One screw closes the ankle hinge of a climbing prosthesis. It pulls two side discs together over a hard spacer sleeve, and is opened at each overhaul.

Datum: the disc's seat face, square to the axle.

- **Seat:** at the bottom of a recess 23.6 mm wide and 2.3 mm deep. A 16.6 × 13.2 mm pocket in its middle gives no support.
- **Axle:** its end lies 1 mm below the seat; tapped M8 × 1 down to 18.5 mm below it.
- **Tightening:** 6 N m, with a standard key and from this side only; medium threadlocker keeps it from working loose.
- **Further load:** bending as the foot is pushed sideways with 300 N at the toe.
- **Room:** at most 8 mm above the seat. It rubs on rock, so nothing may catch.
- 100 a year.

Bending from sideways loads would gather at the first thread of a plain screw. I therefore waist the stem to 6.6 mm, just under the thread's root of about 6.8 mm. The stretch then falls on a smooth length, which runs into the head on a 2 mm radius and into the thread at 30°.

That radius is still 7.1 mm across where it enters the axle, whose M8 × 1 bore is only 6.9 mm wide. In a plain mouth the cap would bind 0.2 mm before it seats, and the discs would stay unclamped. So I ask the axle's designer to countersink the mouth at 90° to 8.4 mm; the cap's thread grips deeper down and loses nothing.

The stem reaches 17 mm below the seat, and its last 9 mm carry the M8 × 1 thread.

A 22 mm head spans the unsupported pocket and leaves 0.8 mm all round in the recess. Its rim is level with the recess's edge, and a low dome rises to 5.6 mm, so rock slides over it. The size 50 hexalobular socket is 4 mm deep and takes 6 N m without a protruding hexagon.

The part is 7075, turned from bar, with the socket milled afterwards and an anodised finish against sweat and rain.

The part in CadQuery (millimetres):

```python
"""Screw cap.

Heights run outward along the axle from the leg's middle plane: the disc's seat, the brief's datum, is at z = 15.
"""

import math
import cadquery as cq

CAP_THREAD = 8
CAP_THREAD_L = 17
DISC_TOP = 17.3
CAP_R = 11
CAP_TOP = 20.6
TORX_POINTS, TORX_ROOT, TORX_DEPTH = 9, 6.5, 4  # ISO 10664 no. 50
TORX_LOBE_R = 0.9
CAP_SEAT, CAP_RELIEF, CAP_RELIEF_L = 15, 0.7, 8
CAP_RELIEF_R, CAP_RUN_OUT = 2, 30  # the cap's stem is waisted, and runs into head and thread without a notch; the radius needs the axle's mouth countersunk at 90° to 8.4


def polar(radius, angle):
    return radius * math.cos(math.radians(angle)), radius * math.sin(math.radians(angle))


def torx():
    """Six round lobes, joined by round roots."""
    lobe_at = TORX_POINTS / 2 - TORX_LOBE_R
    root, ahead = TORX_ROOT / 2, lobe_at * math.cos(math.radians(30))
    root_r = (root ** 2 + lobe_at ** 2 - 2 * root * ahead - TORX_LOBE_R ** 2) / (2 * (TORX_LOBE_R + ahead - root))
    root_x, root_y = polar(root + root_r, 30)
    lean = math.atan2(root_y, root_x - lobe_at)
    touch_x, touch_y = lobe_at + TORX_LOBE_R * math.cos(lean), TORX_LOBE_R * math.sin(lean)
    touch_at, touch = math.hypot(touch_x, touch_y), math.degrees(math.atan2(touch_y, touch_x))
    socket = cq.Workplane("XY", origin=(0, 0, CAP_TOP)).moveTo(*polar(touch_at, 30 - touch))
    for turn in range(30, 390, 60):
        socket = (
            socket
            .threePointArc(polar(TORX_POINTS / 2, turn), polar(touch_at, turn + touch))
            .threePointArc(polar(root, turn + 30), polar(touch_at, turn + 60 - touch))
        )
    return socket.close().extrude(-TORX_DEPTH)


thread, tip = CAP_THREAD / 2, CAP_SEAT - CAP_THREAD_L
waist, thread_from = thread - CAP_RELIEF, CAP_SEAT - CAP_RELIEF_L
waist_end = thread_from + CAP_RELIEF / math.tan(math.radians(CAP_RUN_OUT))
dome_h = CAP_TOP - DISC_TOP
dome_r = (CAP_R ** 2 + dome_h ** 2) / (2 * dome_h)
run_out = math.radians(CAP_RUN_OUT)
blend = CAP_RELIEF_R * math.tan(run_out / 2)  # from the waist's lower corner to the ends of its rounding

cap = (
    cq.Workplane("XZ")
    .moveTo(0, CAP_TOP)
    .radiusArc((CAP_R, DISC_TOP), dome_r)
    .lineTo(CAP_R, CAP_SEAT)
    .lineTo(waist + CAP_RELIEF_R, CAP_SEAT)
    .tangentArcPoint((waist, CAP_SEAT - CAP_RELIEF_R), relative=False)
    .lineTo(waist, waist_end + blend)
    .tangentArcPoint(
        (waist + blend * math.sin(run_out), waist_end - blend * math.cos(run_out)), relative=False
    )
    .lineTo(thread, thread_from)
    .lineTo(thread, tip + CAP_RELIEF)
    .lineTo(waist, tip)
    .lineTo(0, tip)
    .close()
    .revolve(360, (0, 0, 0), (0, 1, 0))
    .cut(torx())
)

result = cap
```
